- Needed: the body of an ankle drive that hangs on the front of a robot's shank frame. 200 a year.
- Datum: the frame's front face. The frame is 24 thick and has a 56.04 mm bore, 11.8 deep. Four M4 screws come through from behind, on the diagonals of a 68 mm circle.
- Inside the frame: the output bearing, 55 outside, is seated in the frame. Once it is seated, its shimmed back lies 11.26 deep and must be clamped there endwise. It takes the crank's side load.
- Ring gear: 46 outside, from 11.3 to 6 deep, with a 35 mm nose reaching to 1.5 deep. Its rim can be drilled; it reacts 42 N m.
- In front of the frame: stator 50 outside, from 0 to 18, with 4 mm of winding beyond each end; end shield 52.56 outside, from 23 to 27, with three radial M2 threads at 25, at 6.3, 126.3 and 216.3°; a 1.6 mm board on it.
- A second such drive sits 59 mm below, axis to axis.
- Runs at up to 65 °C.

Two drives 59 mm apart decide the flange. A round one for a 68 mm screw circle would be about 77 across and hit its neighbour. I turn the collar round, then mill it to a 57 mm square, which leaves 2 mm between the two. Its corners hold the four M4 threads, through 6 mm of metal.

The rest is turned from 7075 bar, 56 mm outside. The nose slides 11.3 into the frame's bore, 0.04 more than the bearing's shim leaves free, so the same four screws clamp flange and bearing.

The gear is shrunk into 45.97. The 0.03 of grip outlasts the 0.023 mm that aluminium gains on steel at 65 °C. Four radial 3 mm dowels take the torque: 42 N m at 23 mm is 0.46 kN each. Behind a 1.2 mm web the stator is bonded into 50.04, under a 3 mm wall. Three uneven countersunk holes hold the shield.

The model, in CadQuery:

```python
"""Calf housing. The frame's front face is z = -20, and +z points back through the frame. Angles run anticlockwise from +x, seen from behind."""

import math
import cadquery as cq

SEAT_SHRINK = 0.03
PRESS = 0.02  # interference on a diameter
SHIM = 0.2  # under the output bearing's outer ring; it is chosen for the measured stack and frame, so that the nose is 0.04 too long for its room, within 0.01
SLIP = 0.04  # play on a diameter, also the gap for retaining compound
LEAD_IN = 0.4
SCREW_CLEARANCE = 2.4
SUNK_HEAD = 2.24  # ISO 10642 head, in diameters

PILOT = 1.5  # the output bearing reaches this far beyond z = 0, less the 0.04 by which the nose is too long
SHIELD = 4
SHIELD_SCREW_ASIDE, SHIELD_SINK = 4, 0.1
BOARD = 1.6
GEAR_DOWEL = 3
GEAR_DOWEL_HOLE = GEAR_DOWEL - PRESS
CALF_FLANGE, CALF_FLANGE_Z = (57, 6, 4.5), -20

d = 56
stator_d, stack, end_winding, stator_bore = 50, 18, 4, 35
stack_top = -20
bearing_width = 10
gear_step = -14  # where the ring gear steps down into the end winding
gear_outside = 46
mounting_thread, mounting_circle, mounting_count = 4, 68, 4
gear_dowels = 4
shield_d = 52.6  # its seat in the housing
board_screws = (15, 135, 225)  # unevenly spaced, as are the shield's screws beside them: both go on one way only

nose = PILOT - bearing_width - SHIM
shield_front = stack_top - stack - end_winding - 1
shield_back = shield_front - SHIELD
back = shield_back - BOARD
screw_aside = math.degrees(2 * SHIELD_SCREW_ASIDE / shield_d)


def radial(angle, z):
    """A workplane that faces outward, at the housing's outside."""
    a = math.radians(angle)
    out = (math.cos(a), math.sin(a), 0)
    return cq.Workplane(cq.Plane((d / 2 * out[0], d / 2 * out[1], z), (0, 0, 1), out))


# Outside
body = cq.Workplane("XY").workplane(offset=back).circle(d / 2).extrude(nose - back).edges().chamfer(LEAD_IN)

# Mounting flange
square, thick, corner = CALF_FLANGE
flange = (
    cq.Workplane("XY")
    .workplane(offset=CALF_FLANGE_Z - thick)
    .rect(square, square)
    .extrude(thick)
    .edges("|Z")
    .fillet(corner)
    .faces(">Z")
    .workplane(origin=(0, 0, CALF_FLANGE_Z))
    .polarArray(mounting_circle / 2, 180 / mounting_count, 360, mounting_count)
    .hole(mounting_thread)
)

# Seats of the ring gear, stator and shield
front, stator, c = (gear_outside - SEAT_SHRINK) / 2, (stator_d + SLIP) / 2, LEAD_IN
web, chamber, shield = stator_bore / 2 + 0.5, stator_d / 2 - 0.8, shield_d / 2
bore = (
    cq.Workplane("XZ")
    .polyline([
        (0, nose),
        (front + c, nose),
        (front, nose - c),
        (front, gear_step),
        (web, gear_step),
        (web, gear_step - 1.2),
        (chamber, gear_step - 1.2),
        (chamber, stack_top),
        (stator, stack_top),
        (stator, shield_front + c),
        (stator + c, shield_front),
        (shield, shield_front),
        (shield, back + c),
        (shield + c, back),
        (0, back),
    ])
    .close()
    .revolve(360, (0, 0, 0), (0, 1, 0))
)

piece = body.union(flange).cut(bore)

# Radial, between the mounting screws. The holes are reamed on into the ring gear once it is shrunk in, so that the dowels have no lash.
for k in range(gear_dowels):
    place = radial(k * 360 / gear_dowels, (nose + gear_step) / 2)
    piece = piece.copyWorkplane(place).pushPoints([(0, 0)]).hole(GEAR_DOWEL_HOLE, (d - gear_outside) / 2 + 1)

# Radial, each beside one of the board's screws.
head = 2 * SUNK_HEAD + 2 * SHIELD_SINK
for angle in board_screws:
    place = radial(angle - screw_aside, shield_back + SHIELD / 2)
    piece = piece.copyWorkplane(place).pushPoints([(0, 0)]).cskHole(SCREW_CLEARANCE, head, 90, 3)

result = piece
```
